We need the panel that carries the power and data sockets in the rim of a benchtop robot's base. It closes a bay 50 mm wide in a flat face 64.5 mm long and 30 mm high. The bay is open from 1.5 mm above the bench to the top of the face, and the robot's turntable passes 1 mm over that. The face has two M3 threads, 28.5 mm either side of the bay's middle and 15.5 mm above the bench.

The power socket has an M12 thread, a 16 mm flange in front and a 15 mm round nut behind. The data socket is a nine-pole D-sub: flange 30.8 x 12.5 mm behind the panel, screws 25 mm apart, and a plug hood 31 mm wide in front. All that lies behind the panel must pass into the bay. Plugs are pushed and pulled by hand, in a dry laboratory. 150 a year.

Both sockets have to fit side by side in 50 mm, so their places come first. With the power hole 17 mm left of the middle and the D-sub 8 mm right, the nut ends 0.5 mm inside the bay and the D-sub's flange 1.6 mm inside. The plug's hood clears the power socket's flange by 1.5 mm.

The panel is flat, 64 x 25 mm, laser-cut from 1.52 mm 5052-H32 and powder coated. It reaches from 3 to 28 mm above the bench, which leaves slits of 1.5 mm under it and 3 mm up to the turntable, too narrow for a finger. A laser cuts every opening in one go and needs no tool. The power hole is 12.2 mm. The D-sub gets a 19.6 x 11.4 mm window with 2 mm corners, and two 3.2 mm holes for its screws. Holes of 3.4 mm at ±28.5 mm take the M3 screws on solid metal outside the bay, with their heads clear of the plug.

CAD program (build123d, mm):

```python
"""Socket panel, seen from the front: x runs to the right and y up. The origin lies on the bay's middle, 15.5 mm above the bench, and the panel's back on z = 0."""

from build123d import *

PANEL_W = 64
PANEL_H = 25
PANEL_T = 1.52
PANEL_SCREW = 28.5
POWER_AT = -17
DATA_AT = 8
DSUB_PITCH = 25
CLEAR = {1.6: 1.8, 2: 2.4, 2.5: 2.9, 3: 3.4, 4: 4.5, 5: 5.5, 6: 6.6}
DOWN = (Align.CENTER, Align.CENTER, Align.MAX)
Z = Vector(0, 0, 1)


def facing(way, points, z=None):
    """Places whose z axis points that way; flat points lie at the height z."""
    return [Location(Plane((*p, z) if len(p) == 2 else p, z_dir=way)) for p in points]


def drilled(places, d, deep):
    with Locations(*places):
        Cylinder(d / 2, deep, align=DOWN, mode=Mode.SUBTRACT)


def make_blank_panel():
    with BuildPart() as panel:
        with BuildSketch():
            RectangleRounded(PANEL_W, PANEL_H, 2)
        extrude(amount=PANEL_T)
        drilled(facing(Z, [(s * PANEL_SCREW, 0) for s in (1, -1)], PANEL_T), CLEAR[3], PANEL_T)
    return panel.part


with BuildPart() as panel:
    add(make_blank_panel())
    with BuildSketch():
        with Locations((POWER_AT, 0)):
            Circle(6.1)
        with Locations((DATA_AT, 0)):  # cut-out for a D-sub DE-9
            RectangleRounded(19.6, 11.4, 2)
            with GridLocations(DSUB_PITCH, 1, 2, 1):
                Circle(1.6)
    extrude(amount=PANEL_T, mode=Mode.SUBTRACT)

result = panel.part
```
